To change a robot's welding torch neck without tools, one threaded ring must pull the neck's collar against the end face of the torch holder. Take that face as datum: the holder's brass thread, M27 × 1.5, runs 12 mm back from it to a shoulder; the collar is 25 mm across and stands 5 mm forward of it; beyond the collar the neck is 18 mm across its sleeve, along which the ring slides when it is undone. An insulating grip with a 31.0 mm bore is pressed over the ring and passes on 5 N m from the hand. It works warm, close to the arc. We need 1,200 a year.

The ring is a union nut: a thread at one end and an inward lip at the other that draws the collar down. It is turned from C360 brass, which cuts fast and runs well on the holder's brass thread.

M27 × 1.5 has a core of about 25.4 mm, so the 25 mm collar just passes through it. The lip has a 21 mm hole, which clears the 18 mm sleeve and, after the edge breaks, leaves about 100 mm² bearing on the collar. By hand, 5 N m gives about 5,000 / (0.2 × 27) = 930 N of pull, or 9 MPa there.

At 18 mm long, the nut reaches 10 mm back over the holder, more than six turns, and stops 2 mm short of its shoulder. The thread runs 2.3 mm further in than the holder's end, so the lip always seats first.

The outside is 31.1 mm, which gives the grip 0.1 mm of interference.

The model, in CadQuery:

```python
"""Neck nut. z = 0 is its open end, 10 mm behind the holder's end face when tight; +z points forward, to the lip."""

import cadquery as cq

SENSOR_NOSE = 27
FINE_PITCH = 1.5
NUT, NUT_LONG, NUT_TIGHT = 31, 18, 0.1  # the grip turns the nut by that interference, also when warm

nose = SENSOR_NOSE / 2
core = (SENSOR_NOSE - FINE_PITCH) / 2
outside = (NUT + NUT_TIGHT) / 2

profile = [
    (nose, 0),
    (outside, 0),
    (outside, NUT_LONG),
    (10.5, NUT_LONG),
    (10.5, 15),
    (core, 15),
    (core, 12.5),
    (nose, 12.3),
]

# a chamfer on each square outside corner
result = (
    cq.Workplane("XZ")
    .polyline(profile)
    .close()
    .revolve(360, (0, 0), (0, 1))
    .faces("|Z")
    .edges()
    .filter(lambda e: abs(e.radius() - core) > 0.01)
    .chamfer(0.3)
)
```
